- Carries a bevel wheel's torque out to both sides of a robot's leg joint.
- Datum: middle of the joint, on the pivot axis; plus is the wheel's side, mm.
- Bearings: bore 6, 3 wide, outer faces at ±7.5.
- Wheel: bore 6, locked by a hardened pin 2 x 12 across the shaft at +0.4.
- Shim between wheel and plus bearing: picked from 0.1 to 0.3 to set the gears' backlash, 0.2 as drawn. Wheel, pin and shaft shift with it.
- End caps: one each side. Each has a tongue 3 wide and 2.1 long to be driven, in line with the pin, and an M2 x 8 screw on the axis whose tip reaches to within 1.8 of the middle.
- The plus cap must pull shaft and wheel against its bearing, with no end play. The minus cap must not squeeze its bearing.
- Torque: 0.72 N m rated, 1.3 N m peak, both ways, over 90° of travel.
- 600 a year.

End play is settled by the shaft's length. On the plus side it stops 0.2 mm short of the bearing's face, so that cap lands on the bearing and its screw pulls shaft and wheel up against it. On the minus side it stands 0.2 mm out, so that cap lands on the shaft and leaves its bearing free. The length is 15.0 mm.

Those figures are for the 0.2 mm shim; the thinnest sets the minus end. A 0.1 mm shim lets the shaft sit 0.1 mm further to the plus side. An end that stood only 0.1 mm out would then be flush with the bearing's face, and that cap could squeeze the bearing. With its minus end at -7.7, the shaft stands 0.1 to 0.3 mm out there over the range of shims.

It is turned from 7075 bar to 5.99 mm, an easy fit in the 6 mm bearings. Each end has a slot 3.05 mm wide and 3 mm deep, so the tongue never bottoms, and the slot's corners are rounded to 1 mm. Below the slot the cap's screw is held by 2.5 mm of M2 thread on the plus side and 2.7 mm on the minus side.

The cross hole is 1.99 mm, a press fit for the pin. At peak torque the pin carries 1.3 N m / 6 mm = 217 N at each side of the shaft, or 69 MPa in shear. Slots and hole are milled in one set-up, so they line up.

The part in CadQuery (millimetres):

```python
"""Pivot shaft. The wheel is pinned to it; a slot in each end drives a cap"""

import cadquery as cq

BORE = 6
FLANGE_T = 0.6
YOKE_HALF = 6.9
BEARING_FACE = YOKE_HALF + FLANGE_T
SHAFT_ENDS = (BEARING_FACE - 0.2, -BEARING_FACE - 0.2)  # the minus end stands out of its bearing even with the thinnest shim
SHAFT_D, SHAFT_THREAD, SHAFT_CORE, SHAFT_LEAD_IN = BORE - 0.01, 6.4, 1.6, 0.3
TONGUE_W = 3
SLOT_L = 3
SLOT_R = 1
TONGUE_PLAY = 0.05
PIN_D = 2
PIN_Y = 0.4
PIN_PRESS = 0.01
M2 = 2

top, bottom = SHAFT_ENDS
slots = (
    cq.Workplane("XY")
    .pushPoints([(0, 0, top), (0, 0, bottom)])
    .box(TONGUE_W + TONGUE_PLAY, 2 * BORE, 2 * SLOT_L)
    .edges("|Y")
    .fillet(SLOT_R)
)
pin = cq.Workplane("XZ", origin=(0, 0, PIN_Y)).cylinder(2 * BORE, (PIN_D - PIN_PRESS) / 2)

shaft = (
    cq.Workplane("XY", origin=(0, 0, bottom))
    .circle(SHAFT_D / 2)
    .extrude(top - bottom)
    .edges("%CIRCLE")
    .chamfer(SHAFT_LEAD_IN)
    .faces(">Z")
    .workplane()
    .hole(SHAFT_CORE)
    .faces(">Z")
    .workplane()
    .hole(M2, SHAFT_THREAD)
    .faces("<Z")
    .workplane()
    .hole(M2, SHAFT_THREAD)
    .cut(slots)
    .cut(pin)
)

result = shaft
```
